The end of a soft spine is clamped to a hinge, and this is the plate on top. It presses on a rubber bead 194 mm long at X 375, which pushes back with about 100 N.

X is from the base board's centre, Y from the centre line, Z from the floor. The plate's lower face is at Z 15; the bolts leave 6 mm for it. M5 hinge bolts: X 330, Y ±107; X 345, Y ±47.5 and ±78.5. Sleeves of 8 mm: X 375, Y ±51 and ±86.

Six air tubes rise from the spine's end at X 353, between Y −23 and 23, and need finger room. A pad of 49 × 40 mm is glued on at X 380.

The clamp swings up 95° about a pin at X 306.5, Z 6, over hinge leaves whose tops are at Z 8. Dry cabin; two a year.

The load is light. Between the inner sleeves the plate spans 102 mm, and 100 N over 194 mm bends it with about 670 N mm. Behind the notch 52 mm of width is left, so the stress is 670 / (52 × 6² / 6) = 2 MPa. MDF carries that easily, costs little and gives a flat face for the pad, so metal is not needed.

All of it is one flat outline, laser-cut from 6 mm sheet. A notch 80 mm wide runs in to X 353, where the spine ends, so fingers can reach the tubes.

The rear edge is at X 313. Swung up to 95°, its upper corner still passes about 3 mm above the hinge leaves.

Hinge bolts get 5.5 mm holes and the sleeves 8.3 mm. The plate is 262 mm wide at the hinge, which leaves 24 mm outside the outermost bolts, and it tapers toward the front.

The model, in FreeCAD:

```python
"""Upper clamp plate. X and Y are the brief's; the lower face is drawn at Z 0, and lies at Z 15 in the product."""

import FreeCAD as App
import Part
from FreeCAD import Vector

M5_CLEAR = 5.5
HINGE_X = 306.5
HINGE_Y = 63
LEAF_HOLES = [(23.5, -44), (38.5, -15.5), (38.5, 15.5), (23.5, 44)]
CLAMP_X0, CLAMP_X1, CLAMP_HALF = 313, 405, 131
CLAMP_SIDE = [(354, CLAMP_HALF), (372, 111), (CLAMP_X1, 94)]
NOTCH_X, NOTCH_HALF = 353, 40
CLAMP_T = 6
BOLT_X = 375
CLAMP_BOLTS = [(BOLT_X, s * y) for s in (1, -1) for y in (51, 86)]
OUTER_LEAF_HOLES = [(HINGE_X + x, s * HINGE_Y + y) for s in (1, -1) for x, y in LEAF_HOLES]
HINGE_BOLTS = [p for p in OUTER_LEAF_HOLES if abs(p[1]) > NOTCH_HALF]
SLEEVE_HOLE = 8.3


def upright_edges(shape):
    return [e for e in shape.Edges if abs(e.CenterOfMass.z - CLAMP_T / 2) < 0.01]


half = [(CLAMP_X0, CLAMP_HALF), *CLAMP_SIDE]
points = [Vector(x, -y, 0) for x, y in half] + [Vector(x, y, 0) for x, y in half[::-1]]
plate = Part.Face(Part.makePolygon(points + points[:1])).extrude(Vector(0, 0, CLAMP_T))
plate = plate.makeFillet(40, [e for e in upright_edges(plate) if abs(e.CenterOfMass.x - CLAMP_SIDE[1][0]) < 1])
plate = plate.makeFillet(8, [
    e for e in upright_edges(plate)
    if abs(abs(e.CenterOfMass.y) - CLAMP_HALF) < 0.01 or abs(e.CenterOfMass.x - CLAMP_X1) < 0.01
    if e.BoundBox.YLength < 0.01
])

notch = Part.makeBox(2 * (NOTCH_X - CLAMP_X0), 2 * NOTCH_HALF, CLAMP_T,
                     Vector(2 * CLAMP_X0 - NOTCH_X, -NOTCH_HALF, 0))
notch = notch.makeFillet(3, [e for e in upright_edges(notch)])

holes = [Part.makeCylinder(M5_CLEAR / 2, CLAMP_T, Vector(x, y, 0)) for x, y in HINGE_BOLTS]
holes += [Part.makeCylinder(SLEEVE_HOLE / 2, CLAMP_T, Vector(x, y, 0)) for x, y in CLAMP_BOLTS]

result = plate.cut([notch] + holes)
Part.show(result)
```
